Each robot has a forked upper arm with a toothed belt running in an open bay in its left prong. The bay needs a lid.

Origin on the bend axis, x toward the fork's tip, z up:
- The prong's milled face ends at 52.4 mm radius round the axis and runs back to x = −356, where it spans z = −20 to 78. Its top edge is level as far as x = −150 and its bottom edge as far as x = −200; from there both run straight to the tip's arc. These two bends are eased to about 500 and 400 mm radius, the back corners to 22 mm at the top and 12 mm at the bottom.
- M4 threads, 8.5 mm deep: (−346, 68), (−205, 72.5), (−105, 65), (19.7, ±42.1), (46.5, 0), (−53, −38.5), (−120, −27.5), (−205, −15), (−280, −15), (−348, −12).
- A pulley turns only 1 mm below the face at the axis.
- Hoses and castings brush past the outside, so nothing may stand out or cut.
- Dusty air; taken off to tension the belt.
- 1,200 a year.

With a pulley 1 mm behind it, the lid has to stay flat, so I use stiff flat plate and no pressed shape. It is 5052 aluminium, 4.76 mm thick, laser-cut and then milled at the edge and screw holes.

Hoses pass outside, so the eleven screws are countersunk. An M4 cone takes 2.2 mm of the thickness, which leaves 2.5 mm of straight hole under each head. The outer edge is rounded to 1 mm. The nearest screws stand 5.5 mm from the edge and their heads are 4.5 mm in radius, which leaves just 1 mm for it. A rounding of 3 mm would run into all eleven heads, and their rims would stand up to 0.7 mm out of it, where a hose can catch.

The outline is 52.5 mm in radius at the tip and keeps within about 0.1 mm of the prong's face all round, so cover and casting read as one edge and no ledge collects dust. All eleven threads are used; they follow the rim and hold the plate down on both sides of the belt.

The model, in build123d:

```python
"""Left cover. Its y is the arm's z; the outer face lies on z = 0, and the face on the prong at z = 4.76."""

import math
from collections import namedtuple
from build123d import *

Hub = namedtuple("Hub", "u v r")
Facing = namedtuple("Facing", "side level outline stock band", defaults=[4, None])
Boring = namedtuple("Boring", "side level centre d depth cored fit", defaults=[0, False])
Drilling = namedtuple("Drilling", "side level points d depth kind", defaults=["through"])  # through, blind, flat, reamed or sunk
Tapping = namedtuple("Tapping", "side level points d depth through", defaults=[False])
BackFacing = namedtuple("BackFacing", "side level centre d stock")  # a face that looks away from that side, reached through its bore


def polar(r, angle, u=0, v=0):
    return u + r * math.cos(math.radians(angle)), v + r * math.sin(math.radians(angle))


LEAD = 0.5
COVER = 4.76
PITCH = {3: 0.5, 4: 0.7, 5: 0.8, 6: 1, 8: 1.25, 10: 1.5, 12: 1.75, 16: 2}
CLEAR = {3: 3.4, 4: 4.5, 5: 5.5, 6: 6.6, 8: 9, 10: 11, 16: 18}
CONE = 2.24  # ISO 10642 head, in diameters
TIP_R = 54
FORK = [Hub(0, 0, TIP_R), (-150, 80, 500), (-358, 80, 24), (-358, -22, 14), (-200, -22, 400)]
COVER_SCREWS = [(-346, 68), (-205, 72.5), (-105, 65), polar(46.5, 65), polar(46.5, 0), polar(46.5, -65), (-53, -38.5), (-120, -27.5), (-205, -15), (-280, -15), (-348, -12)]
WAYS = {"X": Vector(1, 0, 0), "Y": Vector(0, 1, 0), "Z": Vector(0, 0, 1)}
PLANES = {"X": Plane.YZ, "Y": Plane.XZ, "Z": Plane.XY}


def way(side):
    return WAYS[side[-1]] * (-1 if side[0] == "-" else 1)


def point(side, level, u=0, v=0):
    return PLANES[side[-1]].from_local_coords((u, v, 0)) + WAYS[side[-1]] * level


def at(side, level, centre=(0, 0), turn=0):
    """A place whose z looks to that side."""
    return Location(Plane(point(side, level, *centre), x_dir=PLANES[side[-1]].x_dir, z_dir=way(side))) * Rot(0, 0, turn)


def tangent(a, b):
    """The straight from circle a to circle b, each (u, v, r), with r negative where the outline is hollow."""
    heading = math.atan2(b[1] - a[1], b[0] - a[0]) - math.asin((b[2] - a[2]) / math.dist(a[:2], b[:2]))
    return [(c[0] + c[2] * math.sin(heading), c[1] - c[2] * math.cos(heading)) for c in (a, b)], heading


def sketch(side, level, outline, inset=0):
    """The face inside an outline of straights and arcs."""
    if len(outline) == 1:
        return Face(Wire.make_circle(outline[0].r - inset, Plane(at("+" + side[-1], level, outline[0][:2]))))
    if sum(a[0] * b[1] - a[1] * b[0] for a, b in zip(outline, outline[1:] + outline[:1])) < 0:
        outline = outline[::-1]
    bare = [(n[0], n[1], n[2] if isinstance(n, Hub) else 0) for n in outline]
    headings = [tangent(a, b)[1] for a, b in zip(bare, bare[1:] + bare[:1])]
    arcs = []
    for k, node in enumerate(outline):
        turn = (headings[k] - headings[k - 1]) % math.tau
        u, v, r = node[0], node[1], node[2] - inset
        if not isinstance(node, Hub):
            turn -= math.tau * (turn > math.pi)
            r = 0 if not node[2] else max(r, 0.5) if turn > 0 else min(-node[2] - inset, -0.5)
            u, v = polar((r + inset) / math.cos(turn / 2), math.degrees(headings[k - 1] + turn / 2) + 90, u, v)
        arcs.append([point(side, level, *polar(r, math.degrees(headings[k - 1] + turn * f) - 90, u, v)) for f in (0, 0.5, 1)])
    edges = []
    for arc, following in zip(arcs, arcs[1:] + arcs[:1]):
        edges += [Edge.make_three_point_arc(*arc)] if (arc[0] - arc[2]).length > 1e-6 else []
        edges.append(Edge.make_line(arc[2], following[0]))
    return Face(Wire(edges))


def rim(shape, axis, level):
    """The edges that lie at that level."""
    return [e for e in shape.edges() if all(abs((e @ f).dot(WAYS[axis]) - level) < 1e-3 for f in (0, 0.4, 1))]


def spun(axis, profile, centre=(0, 0)):
    """A body of revolution through corners (radius, level, fillet)."""
    return Solid.revolve(sketch("Y", 0, [(*p, 0)[:3] for p in profile]), 360, Axis.Z).moved(at("+" + axis, 0, centre))


def tap_depths(cut):
    """How deep the tap and its drill go."""
    pitch = PITCH[cut.d]
    return (cut.depth + 2 * pitch + 0.2, cut.depth + 3.5 * pitch + 0.5) if cut.through else (cut.depth, cut.depth + 3 * pitch)


def cutters(cut):
    """The solids that one machined feature takes away."""
    if isinstance(cut, Facing):
        return [Solid.extrude(sketch(cut.side, cut.level, cut.outline), way(cut.side) * cut.stock)]
    r, tip = cut.d / 2, math.tan(math.radians(20))
    if isinstance(cut, BackFacing):
        line = [(r, 0), (r, -cut.stock), (0, -cut.stock)]
    elif isinstance(cut, Boring):
        line = ([(r + LEAD, 0), (r, -LEAD)] if cut.fit else [(r, 0)]) + [(r, -cut.depth), (0, -cut.depth)]
    elif isinstance(cut, Tapping):
        core, (tapped, drilled) = r - PITCH[cut.d] / 2, tap_depths(cut)
        line = [(r, 0), (r, -tapped)] + ([(0, -tapped)] if cut.through else [(core, -tapped), (core, -drilled), (0, -drilled - core * tip)])
    else:
        head = next((CONE * d / 2 for d in CLEAR if CLEAR[d] == cut.d), r)
        line = ([(head, 0), (r, r - head)] if cut.kind == "sunk" else [(r, 0)]) + [(r, -cut.depth)]
        line += [(r - 0.1, -cut.depth), (r - 0.1, -cut.depth - 1), (0, -cut.depth - 1 - r * tip)] if cut.kind == "reamed" else [(0, -cut.depth - r * tip * (cut.kind != "flat"))]
    tool = spun("Z", [(0, 0), *line])
    return [tool.moved(at(cut.side, cut.level, p)) for p in ([cut.centre] if isinstance(cut, (Boring, BackFacing)) else cut.points)]


def machined(cuts):
    return [solid for cut in cuts for solid in cutters(cut)]


COVER_INSET, COVER_EDGE = 1.5, 1  # a larger edge would run into the screws' heads


def side_cover_cuts(side):
    return [Drilling(side, COVER * (side == "+Z"), COVER_SCREWS, CLEAR[4], COVER + 0.1, "sunk")]


def make_right_cover():
    with BuildPart() as cover:
        extrude(sketch("Z", 0, FORK, COVER_INSET), COVER, dir=(0, 0, 1))
        fillet(rim(cover.part, "Z", COVER), COVER_EDGE)
        add(machined(side_cover_cuts("+Z")), mode=Mode.SUBTRACT)
    return cover.part


result = mirror(make_right_cover(), Plane.XY.offset(COVER / 2))
```
